This seat joins the top of a leaf-spring pack to a feeder's carrier. Its datum is the crosswise axis about which the pack is set, 5 to 25° from upright.

On that axis an M6 x 12 screw clamps each end with 10 kN, through a 3 mm washer and a 3 mm web of anodised aluminium. The webs are 44 mm apart. The carrier closes the space 11 mm above the axis.

The leaves, 40 mm wide, lie 7 mm to the entry side and must be free to bend from 6.5 mm below the axis. Two M6 bolts, 18 mm apart, cross the axis to nuts on the exit side, which no spanner can hold once built in.

The pack pushes and pulls with up to 390 N, 28 mm below the axis: 11 Nm, 100 times a second. The leaves insulate, so an earth lead with an M4 ring terminal reaches the entry pack's seat from below. 800 a year.

Friction at the two ends has to hold 11 Nm. With 10 kN, a friction of 0.15 and a mean radius of 5.4 mm, each end holds 8 Nm, so 16 Nm together. The end face of a 14 mm square bar gives that radius. Turned by 25° it still passes under the carrier.

Each end screw enters only 12 - 3 - 3 = 6 mm. One diameter of thread at 10 kN calls for C45 rather than mild steel. The end holes are drilled 9 mm deep with a flat bottom, 0.9 mm short of the bolt holes; a normal drill point would break through.

Grooves 10.2 mm wide keep the bolts' nuts from turning. The long edges are rounded 0.5 mm, because a sharp one would cut into the leaves as they bend, and this puts the start of bending at 6.5 mm. An M4 thread in the lower face takes the earth lead. Both seats have it, so there is one part to stock. The earth is to pass on to the webs through the seat's ends, which are bare steel. As drawn, the lead still does not surely earth the carrier, because the webs' anodising insulates them from the ends and screws alike. Before the feeder is made, the carrier's designer must bare the inner face of both webs round the entry pack's screw holes, 20 mm across: the corners of the seat's end sweep 19.4 mm as the pack is set. The bar is sawn, milled and blackened; then both ends are rubbed bare with emery cloth and wiped free of oil.

The part in FreeCAD (millimetres):

```python
"""Upper seat. Y is the axis on which the pack is set, from mid-length; +X points up the leaves, +Z to the entry side."""

import FreeCAD as App
import Part
from FreeCAD import Vector

PITCH = {4: 0.7, 5: 0.8, 6: 1}
TAP_DRILL = {4: 3.3, 5: 4.2, 6: 5}
CLOSE = {5: 5.2, 6: 6.2}  # where the screw also locates
BOLT_PITCH = 18
SEAT, GROOVE_W, GROOVE_DEPTH = 14, 10.2, 3.5  # the grooves keep the nuts from turning
EDGE_R = 0.5  # on the long edges, where the leaves bend over them
UPPER_DEPTH = 7.5
UPPER_DRILL = 9
BOND_DEPTH = 8  # M4 in the lower face (-X), for the earth lead
WEB_SPAN = 44  # between the webs; the ends are bare of blackening, to earth them


def pair(pitch, middle=0):
    return middle - pitch / 2, middle + pitch / 2


def drill_depth(d, depth):
    return depth + 2 * PITCH[d]


def tapped_hole(d, depth, place, inward, drilled=None):
    thread = Part.makeCylinder(d / 2, depth, place, inward)
    drill = Part.makeCylinder(TAP_DRILL[d] / 2, drilled or drill_depth(d, depth), place, inward)
    return thread.fuse(drill)


def seat(span, depth, drilled=None):
    """The leaves bear on the +Z face; the nuts lie in the grooves in the -Z face."""
    bar = Part.makeBox(SEAT, span, SEAT, Vector(-SEAT / 2, -span / 2, -SEAT / 2))
    bar = bar.makeFillet(EDGE_R, [e for e in bar.Edges if e.BoundBox.YLength > span - 0.01])
    for y in pair(BOLT_PITCH):
        groove = Part.makeBox(SEAT, GROOVE_W, GROOVE_DEPTH,
                              Vector(-SEAT / 2, y - GROOVE_W / 2, -SEAT / 2))
        hole = Part.makeCylinder(CLOSE[6] / 2, SEAT, Vector(0, y, -SEAT / 2))
        bar = bar.cut(groove).cut(hole)
    for side in (-1, 1):
        bar = bar.cut(tapped_hole(6, depth, Vector(0, side * span / 2, 0),
                                  Vector(0, -side, 0), drilled))
    return bar


bar = seat(WEB_SPAN, UPPER_DEPTH, UPPER_DRILL)
bar = bar.cut(tapped_hole(4, BOND_DEPTH, Vector(-SEAT / 2, 0, 0), Vector(1, 0, 0)))

result = bar
Part.show(result)
```
